Coils in a linear motor must be kept from touching the iron of the slots that they lie in.
- Slot: 7.33 mm wide, 25 mm deep, open at one side, with 0.5 mm radii at the bottom corners. It runs through a stack of sheets 50 to 50.5 mm long, whose end edges are sharp.
- Teeth between the slots are 6 mm wide. A coil with a 6.6 mm bore is pushed over each, after the insulation is in.
- The coils are 23 mm high and start 1 mm inside the slot's mouth.
- The winding runs from a 325 V bus and is switched off at 120 °C.
- Everything is potted in epoxy afterwards.
- 5,700 a year.

The coil's bore leaves 0.3 mm on each side of a tooth, and the insulation has to fit into that. Polyester film of 0.25 mm makes the tooth 6.5 mm wide and leaves 0.05 mm a side; 0.3 mm film would leave nothing. PET withstands the 120 °C limit.

The liner is one U-shaped piece, as wide and as deep as the slot, so no joint faces the iron. The blank is cut on a steel-rule die, a cheap tool that suits 5,700 a year, and folded hot over a form so that it keeps its shape until the coils are in. The folds have a 0.75 mm outer radius, which clears the slot's 0.5 mm corners. At 52 mm long it stands out at least 0.75 mm at each end of the thickest stack and covers the sharp edges.

The model, in CadQuery:

```python
"""Slot liner. Insulates a slot of the core; its back lies on z = 0."""

import cadquery as cq

POLE_PITCH = 10
TOOTH_PITCH = POLE_PITCH * 4 / 3
TOOTH_WIDTH = 6
TOOTH_HEIGHT = 25
SHEETS, SHEET_THICK = 100, 0.5
STACK = SHEETS * SHEET_THICK  # with its bond lines, the core is stacked to this height or up to one sheet more; the count gives way
SLOT_WIDTH = TOOTH_PITCH - TOOTH_WIDTH
LINER_THICK, LINER_RADIUS, LINER_LENGTH = 0.25, 0.5, STACK + 2


def channel(width, height, thick, radius, length):
    """A folded U along y, open downward, with the outside of its back on z = 0."""
    inside = (
        cq.Workplane("XY", origin=(0, 0, -thick - height))
        .box(width - 2 * thick, length, height, centered=(True, True, False))
        .edges("|Y and >Z")
        .fillet(radius)
    )
    return (
        cq.Workplane("XY", origin=(0, 0, -height))
        .box(width, length, height, centered=(True, True, False))
        .edges("|Y and >Z")
        .fillet(radius + thick)
        .cut(inside)
    )


result = channel(SLOT_WIDTH, TOOTH_HEIGHT, LINER_THICK, LINER_RADIUS, LINER_LENGTH)
```
